This part closes the open side of a small grease-filled gear case and carries one end of both its shafts. From the output shaft's axis, with x forward and y up, the second shaft is at (10.96, 35.83). The output runs in a 6904 bearing (37 × 9 mm) and leaves through a 20 × 35 × 7 mm seal; the other ends in a 6002 bearing (32 × 9 mm). Both bearings start at the joint face. The case's face reaches from −30.8 to 66 mm in x and from −30.8 to 79 mm in y. Below y = 0 it is a round of 30.8 mm radius about the output shaft, and its upper rear corner is cut off from (−30.8, 30) to (−6, 79). It has six M4 threads round its edge, at (−7, 66), (25, 74), (61.5, 66), (61.5, 8), (38, 7) and (−26.3, 20), and two 4 mm dowels at (8, 73) and (50, 7). Each bearing presses sideways with about 1.3 kN at rated torque and twice that at peak. Each truck has one: 1,000 a year.

The gears run well only if both bearing seats keep their distance, so I bore them in one clamping and let the two dowels place the lid on the case. It is milled from 6061-T6. A casting would need the same bores machined.

The flange follows the case's outline and is 8 mm thick. Where the outline's round meets the straight lower edge, at (30.8, 0), it has a sharp inner corner, which no end mill can cut, so the flange has a relief of 2 mm radius there, centred on (32.8, 0). It bites into the straight edge only, because the joint along the round is just 2 mm wide. The housing's cover ends right under this corner: a rounded corner would foul it, while the silicone that seals the cover fills the relief. Only round the shafts does the flange grow to a 17 mm boss, because a 9 mm bearing and a 7 mm seal sit there one behind the other.

The seats are 0.02 mm over size for bonding the outer rings and 0.1 mm deeper than the bearings, so tightening the lid doesn't load them. At peak, 2.6 kN on 37 × 9 mm is about 8 MPa. The second shaft's seat is blind, which keeps the grease in, with a relief behind the bearing's inner ring. Six 4.5 mm holes take the screws. A sharp mouth can shave the seal as it is pressed in, so the seal's bore has a lead-in 1 mm long at 20°, which still leaves 6.9 mm of straight bore.

CAD program (OpenSCAD, mm):

```openscad
/* Case lid. */

$fn = 192;

eps = 0.01;
LEAD = 0.5;  // lead-in chamfer of seats and shaft ends
CLEAR_M4 = 4.5;  // ISO 273 clearance hole
EASY = 0.02;
// bearings: bore, outside diameter, width
BEARING_6002 = [15, 32, 9];
BEARING_6904 = [20, 37, 9];
SPUR_CENTRES = 37.47;
COUNTER_ANGLE = 73;
COUNTER = polar(SPUR_CENTRES, COUNTER_ANGLE);
LID_T = 17;
LID_FLANGE = 8;
CASE_R = 30.8;
CASE_FRONT = 66;
CASE_TOP = 79;
CASE_SLANT = [[-30.8, 30], [-6, 79]];
SEAT_FLOAT = 0.1;
SEAL_LEAD = 1;  // length of the 20 degree lead-in at the seal bore's outer mouth
CORNER_RELIEF = 2;  // radius, for the end mill, where the flange's round meets its lower edge
CASE_SCREWS = [[-7, 66], [25, 74], [61.5, 66], [61.5, 8], [38, 7], [-26.3, 20]];
CASE_DOWELS = [[8, 73], [50, 7]];

function polar(r, angle) = r * [cos(angle), sin(angle)];

function heading(v) = atan2(v.y, v.x);

function unit(v) = v / norm(v);

// The points of a convex corner p, rounded to radius r, on the way from a to b (anticlockwise).
function corner(a, p, b, r, steps = 32) =
    let (
        u = unit(a - p),
        v = unit(b - p),
        half = acos(u * v) / 2,
        centre = p + unit(u + v) * r / sin(half),
        start = heading(p - a) - 90,
        turn = 180 - 2 * half
    )
    [for (i = [0 : steps]) centre + polar(r, start + turn * i / steps)];

// A flat-bottomed bore down from z = 0, with its lead-in.
module seat(d, depth) {
    rotate_extrude()
        polygon([
            [0, eps], [d / 2 + LEAD, eps], [d / 2 + LEAD, 0],
            [d / 2, -LEAD], [d / 2, -depth], [0, -depth]
        ]);
}

// A convex polygon of anticlockwise corners [x, y] or [x, y, radius].
module rounded(corners) {
    n = len(corners);
    function at(i) = [corners[i % n].x, corners[i % n].y];
    polygon([
        for (i = [0 : n - 1])
            each len(corners[i]) == 3
                ? corner(at(i + n - 1), at(i), at(i + 1), corners[i][2])
                : [at(i)]
    ]);
}

module case_outline() {
    circle(CASE_R);
    rounded([
        [-CASE_R, 0],
        [CASE_FRONT, 0, 4],
        [CASE_FRONT, CASE_TOP, 4],
        [CASE_SLANT[1].x, CASE_SLANT[1].y, 8],
        [CASE_SLANT[0].x, CASE_SLANT[0].y, 20]
    ]);
}

// Seats for the countershaft's and the output's bearings, and the output's seal behind, down from z = 0.
module shaft_seats() {
    seat(BEARING_6904[1] + EASY, BEARING_6904[2] + SEAT_FLOAT);
    // 20 x 35 x 7 seal
    mouth = 17.5 + SEAL_LEAD * tan(20);
    rotate_extrude()
        polygon([
            [0, 0], [17.5, 0], [17.5, SEAL_LEAD - LID_T],
            [mouth, -LID_T], [mouth, -LID_T - eps], [0, -LID_T - eps]
        ]);
    translate(COUNTER) {
        seat(BEARING_6002[1] + EASY, BEARING_6002[2] + SEAT_FLOAT);
        translate([0, 0, -BEARING_6002[2] - 1])
            cylinder(r = 13, h = BEARING_6002[2] + 1);
    }
}

module lid_boss() {
    hull() {
        circle(23);
        translate(COUNTER) circle(20);
    }
}

module flange_holes(places, r) {
    for (p = places)
        translate([p.x, p.y, -LID_FLANGE - eps])
            cylinder(r = r, h = LID_FLANGE + 2 * eps);
}

module lid() {
    difference() {
        union() {
            translate([0, 0, -LID_FLANGE])
                linear_extrude(LID_FLANGE)
                    difference() {
                        case_outline();
                        translate([CASE_R + CORNER_RELIEF, 0]) circle(CORNER_RELIEF);
                    }
            translate([0, 0, -LID_T])
                linear_extrude(LID_T)
                    lid_boss();
        }
        shaft_seats();
        flange_holes(CASE_SCREWS, CLEAR_M4 / 2);
        flange_holes(CASE_DOWELS, 2.01);
    }
}

lid();
```
